- Front panel of a four-sided feed tray on top of a meat grinder. It guides raw meat and chicken frames into the throat.
- Datum: mid-length of the frame's front top rail, at its outer face and top.
- Frame: 475 mm long, 350 mm wide. The rail has 4.8 mm holes 165 mm either side of the middle, 14 mm in. The legs' flanges reach 40 mm in at the corners.
- Throat: its front inner wall is 108 mm in, its edge 75 mm down. The opening there is 154 mm long, centred 54 mm left of the middle.
- The tray's outlet must stay at least 110 mm wide each way.
- The end panels follow this panel's section and join it at mitred corners.
- A pulley turns 90 mm below the rail's top, and the auger, under the throat, 182 mm below it.
- Load on the whole tray: 100 N.
- Washed daily. 1,000 a year.

Raw meat and daily washing point to 304 stainless. A 1 mm sheet is laser cut, folded four times at one radius, welded to its neighbours at the mitres and polished.

From outside to inside, the section does five jobs:

- A skirt hangs 21 mm over the frame's edge and sheds water.
- A 50 mm rim lies on the rail and carries the load. Its two 4.8 mm holes match the rail's, and a slot at mid-length takes the tongue of the lid's lock. The width takes the wall below it 7.5 mm past the legs' flanges.
- A 47 mm upright wall keeps the batch in.
- A floor falls 22 mm over 64 mm, or 19°, toward the throat.
- A 12 mm lip dips 6 mm into the throat, 3 mm off its wall, so juice runs inside.

The lip is 140 mm long and centred 54 mm to the left, like the throat. This makes the floor a lopsided trapezium.

The outlet is 139 by 125 mm, and the auger turns 101 mm below the lip, so an open tray would let a hand through to it. Even the smallest outlet allowed, 110 mm wide, would pass a hand. So the tray works under a locked lid, whose tongue drops through this panel's rim. The slot is 30 by 8 mm and centred 31 mm in, 2 mm behind the rail's 25 mm flange.

The rest is asked of the neighbours' designers:

- Back panel: a hinged lid over the whole 378 by 253 mm between the walls. It laps 25 mm onto the rim all round, clear of the screws, and so measures 428 by 303 mm.
- Frame: a bracket on the front top rail for a sealed lock under the slot. A lock 30 mm thick fits between rail and wall.
- Electrics: a switch in the lock that lets the motor run only when the lid is shut and locked. Shutting the lid mustn't start the motor, and the lock must hold until the auger stands still.

Without all three, the tray doesn't keep hands from the auger, and the grinder mustn't be run. Meat that stays on the floor is pushed into the throat with the lid open and the auger still.

CAD program (CadQuery, mm):

```python
"""Tray front. The origin is the middle of the frame at the rails' top, 175 mm behind the brief's datum; y points to the back."""

from math import hypot, tan
import cadquery as cq

LENGTH = 475
WIDTH = 350
SCREW_CLEAR = 4.8
HEAD = cq.Vector(-269, -10, 612)
THROAT_X = 215
TRAY_T, TRAY_GAP, TRAY_SKIRT, TRAY_RIM, TRAY_WALL, TRAY_FALL, TRAY_LIP = 1, 2, 21, 50, 47, 22, 12
OUTLET_L, OUTLET_W, TRAY_SCREW_X, TRAY_SCREW_IN = 140, 126, 165, 14  # the outlet is open under the locked lid, and takes whole poultry frames
TOP_RAIL_HOLES = [(s * TRAY_SCREW_X, TRAY_SCREW_IN) for s in (-1, 1)]
LOCK_SLOT_L, LOCK_SLOT_W, LOCK_SLOT_IN = 30, 8, 31  # for the tongue of the lid's lock, behind the rail's flange

a, b, mouth = LENGTH / 2 + TRAY_GAP, WIDTH / 2 + TRAY_GAP, HEAD.x + THROAT_X
rings = [(-a, a, -b), (TRAY_RIM - a, a - TRAY_RIM, TRAY_RIM - b), (mouth - OUTLET_L / 2, mouth + OUTLET_L / 2, -OUTLET_W / 2)]
levels = (-TRAY_SKIRT, TRAY_T / 2, TRAY_T / 2, -TRAY_WALL, -TRAY_WALL - TRAY_FALL, -TRAY_WALL - TRAY_FALL - TRAY_LIP)
radius = 1.5 * TRAY_T

# The section of the sheet's middle, as (y, z)
corners = [cq.Vector(rings[k // 2][2], z) for k, z in enumerate(levels)]
ways = [(q - p).normalized() for p, q in zip(corners, corners[1:])]
bends = []
for corner, way_in, way_out in zip(corners[1:], ways, ways[1:]):
    setback = radius * tan(way_in.getAngle(way_out) / 2)
    centre = corner + (way_out - way_in).normalized() * hypot(radius, setback)
    bends.append((corner - way_in * setback, corner, corner + way_out * setback, centre))
starts = [corners[0]] + [bend[2] for bend in bends]
stops = [bend[0] for bend in bends] + [corners[-1]]


def ends(near, far, point):
    """Where a flat between two rings starts and ends along x, at a point of the section."""
    if near is far:
        return near[0] + 0.6 * TRAY_T, near[1] - 0.6 * TRAY_T
    rates = [(far[i] - near[i]) / (far[2] - near[2]) for i in (0, 1)]
    return tuple(near[i] + rates[i] * (point.x - near[2]) + (0.15, -0.15)[i] * hypot(1, rates[i]) for i in (0, 1))


def flat(start, stop, first, last):
    """A flat of the sheet, from one bend to the next."""
    run = stop - start
    plane = cq.Plane(origin=(0, start.x, start.y), xDir=(1, 0, 0), normal=(0, -run.y, run.x))
    return (
        cq.Workplane(plane)
        .polyline([(first[0], 0), (first[1], 0), (last[1], run.Length), (last[0], run.Length)])
        .close()
        .extrude(TRAY_T / 2, both=True)
    )


def bend_solid(bend, x0, x1):
    """A bend of the sheet, from x0 to x1."""
    start, corner, stop, centre = bend
    inner, outer = [
        [(centre + (p - centre).normalized() * r).toTuple()[:2] for p in (start, corner, stop)]
        for r in (radius - TRAY_T / 2, radius + TRAY_T / 2)
    ]
    return (
        cq.Workplane("YZ", origin=(x0, 0, 0))
        .moveTo(*inner[0])
        .threePointArc(inner[1], inner[2])
        .lineTo(*outer[2])
        .threePointArc(outer[1], outer[0])
        .close()
        .extrude(x1 - x0)
    )


panel = cq.Workplane("XY")
previous = None
for k, (start, stop) in enumerate(zip(starts, stops)):
    near, far = rings[k // 2], rings[(k + 1) // 2]
    first, last = ends(near, far, start), ends(near, far, stop)
    if previous is None:
        panel = flat(start, stop, first, last)
    else:
        panel = panel.union(bend_solid(bends[k - 1], max(first[0], previous[0]), min(first[1], previous[1])))
        panel = panel.union(flat(start, stop, first, last))
    previous = last

screw_holes = (
    cq.Workplane("XY")
    .pushPoints([(x, y - WIDTH / 2) for x, y in TOP_RAIL_HOLES])
    .circle(SCREW_CLEAR / 2)
    .extrude(TRAY_T)
)

lock_slot = (
    cq.Workplane("XY")
    .center(0, LOCK_SLOT_IN - WIDTH / 2)
    .slot2D(LOCK_SLOT_L, LOCK_SLOT_W)
    .extrude(TRAY_T)
)

result = panel.cut(screw_holes).cut(lock_slot)
```
